- Insulating stand for the neutral terminal of a 100 A, 277/480 V busway plug, on the box's steel back. 2,000 a year.
- Datum: the terminal's M6 bolt and the back's inner face.
- A copper strap, 16 x 3 mm with a 0.25 mm coat, lies 32 mm above the back. It arrives from a right-angled corner 72 mm to one side, passes the bolt and ends 41.5 mm beyond. It has 4.5 mm holes 34 mm either side of the bolt.
- The wire's lug is bolted on top of the strap. It is 18 mm wide, and its body lies 8 to 24 mm from the bolt, away from the corner.
- Tightening the wire must not turn the lug, and the strap needs support near its corner against sideways forces.
- M5 studs stand 22 mm either side of the bolt, across the strap.
- Room on the back: 46 mm either way along the strap, 36 mm across it.
- Live parts need 8 mm of air to steel. The bolt is tightened from the front only.

The bolt can be reached only from the front, so its nut has to sit in the block. A hexagon 10.5 mm across and 6 mm deep holds an M6 nut from turning. The nut is pulled up against the strap, so the joint clamps metal only and the plastic cannot creep out of it. A 9 mm bore below leaves room for the bolt's end.

Three posts, 32 mm high, carry the strap flat. The outer two take tapping screws through the strap's holes, and a 4 mm rib joins all three.

Two cross ribs rise 10 mm above the seat, with notches. One, 20 mm from the bolt, flanks the lug's body and stops it turning. The other stands 34 mm out, so it braces the strap 38 mm from the corner.

The foot is 84 x 60 mm and 4 mm thick, and fits between the neighbours. Glass-filled polyester is pressed in a single pull, with draft throughout.

The part in CadQuery (millimetres):

```python
"""Neutral block. The middle post nests the lug's nut and the strap is screwed to the outer ones; notched ribs key the lug and brace the strap."""

from math import cos, radians, tan
import cadquery as cq

THIN = 1.5
M5_HOLE = 5.5
PILOT = 3.8
TERMINAL_H = 18
PAN_H = 14
WALL = 4
STRAP_W = 16
NEUTRAL_SCREW = 34
NEUTRAL_FOOT = (84, 60)
NEUTRAL_RIB = (6, 44, 10)
NEUTRAL_STUDS, NEUTRAL_SCREWS = [(0, s * 22) for s in (1, -1)], [(s * NEUTRAL_SCREW, 0) for s in (1, -1)]
LUG_W = 18
LUG_KEY_X = -20  # where a notched rib flanks the lug's body
PAN_TOP = THIN + PAN_H
STRAP_H = PAN_TOP + TERMINAL_H


def cones(points, z, r1, r2, h, direction=1):
    """Cones standing on, or hanging from, the points at height z."""
    cone = cq.Solid.makeCone(r1, r2, h, cq.Vector(0, 0, 0), cq.Vector(0, 0, direction))
    return (
        cq.Workplane("XY", origin=(0, 0, z))
        .pushPoints(points)
        .eachpoint(lambda loc: cone.moved(loc), True)
    )


def core_pins(points, z, d, depth):
    """Moulded holes, with draft."""
    return cones(points, z, d / 2, d / 2 - depth * tan(radians(0.6)), depth, -1)


height = STRAP_H - THIN
foot = cq.Sketch().rect(*NEUTRAL_FOOT).vertices().fillet(8)
block = (
    cq.Workplane("XY")
    .placeSketch(foot)
    .extrude(WALL, taper=1)
    .union(cones([(0, 0)], 0, 10, 9.4, height))
    .union(cones(NEUTRAL_SCREWS, 0, 6, 5.4, height))
    .union(cq.Workplane("XY").rect(2 * NEUTRAL_SCREW, WALL).extrude(height, taper=1))
)

for x, notch in (LUG_KEY_X, LUG_W + 0.8), (NEUTRAL_SCREW, STRAP_W + 1.4):
    rib = (
        cq.Workplane("XY", origin=(x, 0, 0))
        .rect(*NEUTRAL_RIB[:2])
        .extrude(height + NEUTRAL_RIB[2], taper=0.6)
    )
    gap = (
        cq.Workplane("XY", origin=(x, 0, height + NEUTRAL_RIB[2]))
        .rect(2 * NEUTRAL_RIB[0], notch)
        .extrude(-NEUTRAL_RIB[2], taper=1)
    )
    block = block.union(rib).cut(gap)

nut = (
    cq.Workplane("XY", origin=(0, 0, height))
    .polygon(6, 10.5 / cos(radians(30)))
    .extrude(-6, taper=1)
)
result = (
    block.cut(nut)
    .cut(core_pins([(0, 0)], height, 9, height - 6))
    .cut(core_pins(NEUTRAL_SCREWS, height, PILOT, 14))
    .cut(core_pins(NEUTRAL_STUDS, WALL, M5_HOLE, WALL))
)
```
